- Each foot holds one end of a thin guard tube against the upright side wall of a small outdoor robot.
- Wall: flat, with two M5 threads one above the other, 34 mm apart. Datum: midway between them.
- Tube: stainless, 8 mm in diameter, fixed horizontally across the datum. Its axis must lie 7 mm from the wall.
- Screws go in from outside; their heads are 9.5 mm across.
- The finished guard may be 1.5 mm too long or too short along the robot.
- Worst load, when the robot is lifted by its guard: 54 N upward, acting 83 mm out from the foot, so 4.5 N m.
- Rain, salt and stone chips.
- Yearly need: 160.

With the tube's axis 7 mm from the wall and a radius of 4, the plate has to be 3 mm thick. I check that this is enough. The 4.5 N m pull on one screw with 4,500 / 34 = 132 N. Over 13 mm to the tube's edge that bends the 22 mm wide plate with 1.7 N m, or 52 MPa, a quarter of the yield of 304.

The plate is 52 mm high, so each screw sits 9 mm from an end, and its head stays 8 mm clear of the tube for the driver and the weld. The two slots, 5.5 × 8.5 mm, lie horizontally and absorb the guard's length error, while the height stays fixed.

It is a laser-cut blank with 5 mm corners and no bend, the same at all four places.

The model, in CadQuery:

```python
"""Stay foot. x points up, y runs along the robot and z away from the wall; the origin is the datum, on the wall's face."""

import cadquery as cq

CLEAR = {3: 3.4, 4: 4.5, 5: 5.5, 6: 6.6, 8: 8.4}  # clearance holes
FOOT_T = 3
FOOT_FLOAT = 3  # the feet are slotted by what a welded guard strays
STAY_FOOT_W = 22
STAY_FOOT_H = 52
STAY_SCREW_Z = 17

result = (
    cq.Workplane("XY")
    .rect(STAY_FOOT_H, STAY_FOOT_W)
    .extrude(FOOT_T)
    .edges("|Z")
    .fillet(5)
    .faces(">Z")
    .workplane(origin=(0, 0, FOOT_T))
    .pushPoints([(-STAY_SCREW_Z, 0), (STAY_SCREW_Z, 0)])
    .slot2D(FOOT_FLOAT + CLEAR[5], CLEAR[5], 90)
    .cutThruAll()
)
```
